The upper body of an oil diffusion pump holds vacuum against 1 bar outside, and its water-cooled wall condenses silicone oil vapour. Measured down from its top edge, it enters a flange register 551 mm in bore and 8 mm deep, meets a lower course 550 mm outside at 839.6 mm (the boiler plate follows at 1,100 mm), and takes a coil wound for 550 mm; two 30 mm water ports sit at 47.6 mm, parallel and 46 mm either side of the −81° radius, a 28 mm gauge port at 59.6 mm and 72°, and attachments at −54°, −45° and 180°, angles running from the foreline. A jet stack reaching 257 mm from the axis lifts out through it, the 227 kg pump hangs from its top, the site hoist leaves it 79 kg, and 60 a year are made cheaply on rolls that form one radius per piece.

Low cost and an oil film inside point to mild steel S235, left bare on the vacuum side. One radius per piece suits a plain cylinder, rolled to 550 mm outside and seam welded at 45°, clear of ports and attachments.

The wall is 5 mm. Held at flange and boiler plate, a perfect cylinder buckles at 2.6 × 200,000 × (5/550)^2.5 / (1,092/550 − 0.04) = 2.1 MPa, or 21 bar. That leaves room for the ports, the seam and weld distortion. This course weighs 56 kg; at 8 mm it would weigh 90 kg and break the limit. Hanging adds only 2,230 N / 8,560 mm² = 0.3 MPa.

The port holes are 30.2 and 28.2 mm, which gives 0.1 mm of play all round for the joints. They are bored after rolling, because the two water ports run beside the radius and would not be round holes in the flat sheet.

The part in OpenSCAD (millimetres):

```openscad
// Shell, drawn upside down: z = 0 is its top edge, and z runs down the pump.
// x points to the foreline; angles run anticlockwise as seen from the boiler end.

$fn = 360;

CAP_A = -81;
GAUGE_A = 72;
INLET_T = 28.4;  // ASA 20 inch
INLET_SUNK = 8;
R_OUT = 275;
WALL = 5;
GIRTH_Z = 860;
R_IN = R_OUT - WALL;
SHELL_Z = INLET_T - INLET_SUNK;
SLIP = 0.2;
PORT_D = 30;
PORT_S = 46;
PORT_Z = 68;
GAUGE_Z = 80;
GAUGE_D = 28;
eps = 0.01;

// Children face outward, within a piece.
module radial(angle, r = 0, s = 0, z = 0) {
    rotate([0, 0, angle])
        translate([r, s, z])
            rotate([90, 0, 90])
                children();
}

// A tube.
module tube(d, t, bore) {
    difference() {
        cylinder(d = d, h = t);
        translate([0, 0, -eps])
            cylinder(d = bore, h = t + 2 * eps);
    }
}

// angle, s, z, diameter
SHELL_HOLES = [
    [CAP_A, -PORT_S, PORT_Z - SHELL_Z, PORT_D + SLIP],
    [CAP_A, PORT_S, PORT_Z - SHELL_Z, PORT_D + SLIP],
    [GAUGE_A, 0, GAUGE_Z - SHELL_Z, GAUGE_D + SLIP]
];
height = GIRTH_Z - SHELL_Z;

difference() {
    tube(2 * R_OUT, height, 2 * R_IN);
    for (h = SHELL_HOLES)
        radial(h[0], R_OUT, h[1], h[2])
            cylinder(d = h[3], h = 60, center = true);
}
```
